A circuit breaker's magnetic release has a fixed core, which pulls an armature when a short circuit flows through the coil round both. Distances x run along the coil's axis from the inner face of the yoke's end plate.

- Yoke's end plate: 1.5 mm thick, with a 4.5 mm hole
- Plastic tube: 8.2 mm outside, 6.45 mm bore; its open end is at x = 1 mm and its closed end is backed by the housing
- Armature: 6 mm diameter with a 3 mm hollow in its face, at rest at x = 7.8 mm, 2.9 mm from the core
- Push pin: 1.5 mm, slides along the axis through the core; its 2.05 mm shoulder stops on the core's face
- Return spring: 2.7 mm outside, rests on the same face with 1.4 N
- Coil: 14.5 turns; the peak of 40 A AC must not move the armature, that of 80 A must
- 2,000,000 a year

The core has to carry flux, centre the tube and let a pin through, all on one axis.

Its 6 mm nose matches the armature and ends at x = 4.9 mm, which leaves the 2.9 mm gap. At the peak of 40 A, 820 ampere-turns pull 4π×10⁻⁷ × 820² × 21×10⁻⁶ / (2 × 0.0029²) = 1.1 N, less than the spring's 1.4 N. At 80 A the pull is four times that.

A flange, 7.5 mm across and 1 mm thick, lies between yoke and tube. It passes the flux on over 28 mm², more than the nose's own 26 mm², and rests against the tube when the magnet pulls. A 4.4 mm spigot centres it in the yoke. Behind the nose, a 6.49 mm seat presses into the tube. The 1.7 mm hole gives the pin 0.1 mm all round.

Soft low-carbon steel magnetises easily and upsets well. At two million a year, cold heading forms the steps without turning them to chips. Nickel keeps rust off.

The part in CadQuery (millimetres):

```python
"""Core. The coil's axis, x in the brief, is z here; z = 0 is the inner face of the yoke's end plate."""

import cadquery as cq

YOKE_T = 1.5
TUBE_BORE = 6.45
CORE_L = 4.9
CORE_HOLE = 1.7
SPIGOT_D = 4.4
FLANGE_D = 7.5
FLANGE_T = 1
CORE_SEAT = 3
ARMATURE_D = 6


def turned(points):
    """Revolves corners (radius, z) about z."""
    return cq.Workplane("XZ").polyline(points).close().revolve(360, (0, 0), (0, 1))


def core_profile():
    """The flange lies between yoke and tube, and takes the magnet's pull."""
    seat, nose = (TUBE_BORE + 0.04) / 2, ARMATURE_D / 2
    return [(SPIGOT_D / 2, -YOKE_T), (SPIGOT_D / 2, 0), (FLANGE_D / 2, 0), (FLANGE_D / 2, FLANGE_T), (seat, FLANGE_T),
            (seat, CORE_SEAT), (nose, CORE_SEAT + 0.6), (nose, CORE_L)]


result = turned([(CORE_HOLE / 2, -YOKE_T), *core_profile(), (CORE_HOLE / 2, CORE_L)])
```
